Two pivots of a robot's drive link have their shaft nuts in open recesses, which must be closed against dust and spray. One cap has to suit both.

Datum: the recess floor. Both recesses are 76 mm across with straight walls. One, in an iron casting, is 15 mm deep; the other, in an aluminium casting, 23 mm. Inside are a washer 62 mm across and a 58 mm nut, and the pin's end stands 12.75 mm above the floor. Nothing may project from the shallower recess, because other parts of the arm pass close by. There are no threads round either recess.

No load acts on the cap, but it must not shake loose as the arm starts and stops. The nuts are opened only for a bearing change, when a new cap may be fitted. 300 a year.

With no threads to use, the cap holds by its own grip. It is turned 76.08 mm across, 0.08 over the recess, and pressed in until its rim rests on the floor.

Height is tight. The shallower recess allows 15 mm and the pin takes 12.75. I use all 15 mm, with a 2 mm top, which leaves 13 mm inside and 0.25 mm over the pin. In the deeper recess the same cap simply sits 8 mm below the face.

The skirt is 3 mm thick, with a 70 mm inside diameter, 4 mm clear of the washer all round. That is stout enough to keep its grip.

Aluminium 6061-T6 is light and soft enough to press into iron or aluminium. It is also easy to drill: for a bearing change the fitter drills the top, pulls the cap out and fits a new one. He drills on a 64 mm circle, 5 mm wide at most, where the drill passes between nut and skirt; further in it would run into the pin or the nut. Both rims are bevelled, so that it enters straight.

CAD program (CadQuery, mm):

```python
"""Pivot cap."""

import cadquery as cq

LEAD_IN = 0.8
NUT_ROOM = (76, 53)  # the recess: diameter, and its floor's distance from the arm's middle plane

CRANK_FACE = 68  # mouth of the shallower recess, from the same plane

PIVOT_CAP = (NUT_ROOM[0] + 0.08, 70, CRANK_FACE - NUT_ROOM[1], 2)  # pressed in, and drilled and pulled for service: outside, inside, height, top

outer, inner, high, top = PIVOT_CAP
cap = (
    cq.Workplane("XY")
    .circle(outer / 2)
    .extrude(high)
    .faces("<Z").edges().chamfer(LEAD_IN)
    .faces(">Z").edges().chamfer(1.2)
    .cut(cq.Workplane("XY").circle(inner / 2).extrude(high - top))
)

result = cap
```
